This part closes one long side of the tub under a mobile robot and carries a front wheel's gearbox. Measured from the tub's front end and underside, the tub's outside corner has a 19 mm radius, a shelf lies on top at 282.3 mm, and a bulkhead ends the side at 864 mm; behind it a separate rocking axle moves. The wheel axis is at 147.5 mm along and 100 mm up. The gearbox enters from outside: its body is 120 mm wide with round ends centred on the axis and 90 mm above it, and its flange takes six M8 screws, at ±50 mm (50 mm below the axis), ±71 mm (45 mm above) and ±50 mm (140 mm above). The wheel runs 90 mm outside the plate with up to 2.5 kN on it and 1.8 kN sideways at the floor, 140 mm below its axis; its drive peaks at 250 N m. Indoors, wet floors; 50 a year.

The gearbox hangs outside the plate, so the wheel's loads bend it: 2,500 N × 0.09 m + 1,800 N × 0.14 m = 477 N m. The top and bottom screw rows are 190 mm apart, which makes 2.5 kN on the bottom row. A sideways load that points outward also pulls the gearbox straight off the plate; the axis lies 140 mm below the top row, so the bottom row takes 1,800 N × 140 / 190 = 1.3 kN of it. Its two screws share 3.8 kN, little for M8.

I take 9.53 mm S235 plate. It welds to tub, shelf and bulkhead, and is thick enough to tap: an M8 thread gets 7.6 turns, so no nuts are needed inside the tub.

The outline follows the tub's outside, 864 by 282.3 mm with a 19.05 mm front corner, and stops at the bulkhead to leave the rocking axle free. One laser-cut slot, 121 mm wide and 211 mm high, passes the gearbox with 0.5 mm all round. It leaves 39.5 mm of plate below and 32 mm above. The six threads keep about 6 mm of metal to the slot. They are tapped before welding, while the plate still lies flat.

The part in build123d (millimetres):

```python
"""Side plate. x runs back from the tub's middle, with its front end at x = -547.5; y runs up from the floor, with the tub's underside at y = 40; z = 0 is the inner face."""

from typing import NamedTuple
from build123d import *

SKIRT_Z = 320
SKIN = 2.28
TUB_L = 1095
TUB_Z = 40
TUB_T = 6.35
TUB_R = 12.7
SIDE_T = 9.53
SHELF_T = 6.35
SHELF_Z = SKIRT_Z + SKIN + SHELF_T
WHEEL_R = 140
WHEELBASE = 800
CASE_R = 60
MOTOR_OFFSET = 90
PIVOT_PLAY = 0.5
PIVOT_BUSH = (18, 12, 24, 1)
ROCKER_FRONT = 318
PIVOT_GAP = PIVOT_BUSH[3] + PIVOT_PLAY
BULKHEAD_X = ROCKER_FRONT - PIVOT_GAP
BATTERY = (306, 173, 211)
BATTERY_GAP = 4.8
PACK = BATTERY[0] + BATTERY[1] + BATTERY_GAP
PAN_T = 3.04
PAN_BEND = 5
PAN_W = PACK + 2 * (PAN_T + PAN_BEND)
SLIDE = (490, 80, 8.5)
SLIDE_GAP = 0.5
SLIDE_Z = 266
SLIDE_X = PAN_W / 2 + 4 * SLIDE[2] + 3 * SLIDE_GAP
DOORWAY = (PAN_W + 6, 310)
PITCH = {2.5: 0.45, 3: 0.5, 4: 0.7, 5: 0.8, 6: 1, 8: 1.25, 12: 1.75}
TAP_DRILL = {2.5: 2.05, 3: 2.5, 4: 3.3, 5: 4.2, 6: 5, 8: 6.8, 12: 10.2}
DOWN = (0, 0, -1)


class Holes(NamedTuple):
    """Like holes, from the points at which the tool enters. kind: drill, flat (a counterbore), ream or tap."""

    name: str
    at: list
    along: tuple
    d: float
    depth: float
    kind: str = "drill"
    blind: bool = False


def contour(*points):
    """A closed half section as (radius, z), from (diameter, z) or (diameter, z, chamfer)."""
    plain, out = [Vector(p[0] / 2, p[1]) for p in points], []
    for k, (p, here) in enumerate(zip(points, plain)):
        beside = (plain[k - 1], plain[(k + 1) % len(plain)])
        out += [here + (other - here).normalized() * p[2] for other in beside] if len(p) > 2 else [here]
    return [(v.X, v.Y) for v in out]


def outline(points, plane=Plane.XY):
    with BuildSketch(plane) as sketch:
        with BuildLine():
            Polyline(*points, close=True)
        make_face()
    return sketch.sketch


def turn(section, mode=Mode.ADD):
    revolve(outline(section, Plane.XZ), Axis.Z, mode=mode)


def turned(section):
    with BuildPart() as part:
        turn(section)
    return part.part


def drill(*patterns):
    for h in patterns:
        steps = [(0, 0), (h.d, 0), (h.d, h.depth), (0, h.depth)]
        if h.blind and h.kind == "drill":
            steps[3] = (0, h.depth + 0.3 * h.d)
        elif h.blind:
            core, more = (TAP_DRILL[h.d], 2 * PITCH[h.d]) if h.kind == "tap" else (h.d - 0.2, 0.5)
            steps[3:] = [(core, h.depth), (core, h.depth + more), (0, h.depth + more + 0.3 * core)]
        tool = turned(contour(*steps))
        with Locations(*[Plane(p, z_dir=h.along) for p in h.at]):
            add(tool, mode=Mode.SUBTRACT)


TUB_TOP = SHELF_Z - SHELF_T
CASE_SCREWS = [(s * x, z) for x, z in ((50, -50), (71, MOTOR_OFFSET / 2), (50, MOTOR_OFFSET + 50)) for s in (-1, 1)]


def tub_profile(inset):
    half = TUB_L / 2 - inset
    with BuildSketch() as sketch:
        with Locations((0, TUB_Z + inset)):
            Rectangle(2 * half, TUB_TOP - TUB_Z - inset, align=(Align.CENTER, Align.MIN))
        fillet(sketch.vertices().group_by(Axis.Y)[0], TUB_R + TUB_T - inset)
    return sketch.sketch


def gearbox_opening(sx):
    with Locations((sx * WHEELBASE / 2, WHEEL_R + MOTOR_OFFSET / 2)):
        SlotCenterToCenter(MOTOR_OFFSET, 2 * CASE_R + 1, rotation=90, mode=Mode.SUBTRACT)


def gearbox_holes(sx):
    return [Holes("gearbox screws", [(sx * WHEELBASE / 2 + x, WHEEL_R + z, SIDE_T) for x, z in CASE_SCREWS], DOWN, 8, SIDE_T, "tap")]


def side_plate_flat(doorway=False):
    with BuildSketch() as flat:
        add(tub_profile(0))
        split(bisect_by=Plane.YZ.offset(BULKHEAD_X), keep=Keep.BOTTOM)
        gearbox_opening(-1)
        if doorway:
            RectangleRounded(*DOORWAY, 10, align=(Align.CENTER, Align.MIN), mode=Mode.SUBTRACT)
            with Locations((0, SLIDE_Z)):
                RectangleRounded(2 * (SLIDE_X - SLIDE[2] + 3), 2 * (DOORWAY[1] - SLIDE_Z), 5, mode=Mode.SUBTRACT)
    return flat.sketch


flat = side_plate_flat()
thickness = SIDE_T
holes = gearbox_holes(-1)

with BuildPart() as part:
    extrude(flat, thickness)
    drill(*holes)

result = part.part
```
